For overload tripping, a strip fixed to a heater must bow toward the trip bar as it warms: about 1.85 mm at its adjusting screw for a 90 K rise. Taking the midpoint of its two 2 mm rivets as datum (z up), the rivets lie at (2.1, 1.4) and (-2.1, -1.4) across the strip, and the M2.5 adjusting screw sits 36.2 mm above. The strip stands between magnet walls 12.4 mm apart, then passes between two moving ears 8.9 mm apart at z = 15 to 20.6; with three in each breaker, 300,000 a year are needed, and each setting must hold for life.

The movement sets the thickness. Strip of type TB 208/110 bows 20.8 x 10^-6 x L^2 / t per kelvin. From the upper rivet to the screw L is 34.8 mm, so 1.21 mm strip gives 0.021 mm/K, or 1.87 mm for 90 K. That meets the 1.85 mm asked.

The piece is blanked from clad strip and stays flat. Its foot is 11 mm wide, to take heat over a large face and still clear the magnet walls. Above z = 9 it tapers to 8.2 mm, which leaves about 0.4 mm to each moving ear.

The strip alone would give the M2.5 screw fewer than three threads. A collar 0.8 mm high, formed round the hole, brings the tapped length to 2 mm, about four and a half threads. Thread locker then seals the setting.

The part in CadQuery (millimetres):

```python
"""Bimetal. Strip TB 208/110 of DIN 1715: it bows 0.021 a kelvin at the screw, which is sealed with thread locker once set.
The midpoint of the rivets, the brief's datum, is at z = 26.2 here."""

import cadquery as cq

BOTH = (-1, 1)
THIN = 1.21
PLAY = 0.1
TRIP_RIVETS, SMALL_D = [(s * 2.1, 26.2 + s * 1.4) for s in BOTH], 2
ADJUSTER = (43, 62.4)  # only the second figure, the screw's z, is used here
ADJUSTER_D = 2.5
ADJUSTER_COLLAR = 0.8

side = [(5.5, 22.3), (5.5, 35), (4.1, 38), (3.8, ADJUSTER[1] + 3.8)]

collar = (
    cq.Workplane("YZ", origin=(THIN / 2, 0, ADJUSTER[1]))
    .circle((ADJUSTER_D + THIN) / 2)
    .extrude(ADJUSTER_COLLAR)
)

bimetal = (
    cq.Workplane("YZ")
    .polyline(side + [(-y, z) for y, z in reversed(side)])
    .close()
    .extrude(THIN / 2, both=True)
    .edges("|X and (not >Z)")
    .fillet(1)
    .edges("|X and >Z")
    .fillet(1.5)
    .pushPoints(TRIP_RIVETS)
    .circle((SMALL_D + PLAY) / 2)
    .cutThruAll()
    .union(collar)
    .pushPoints([(0, ADJUSTER[1])])
    .circle(ADJUSTER_D / 2)  # M2.5
    .cutThruAll()
)

result = bimetal
```
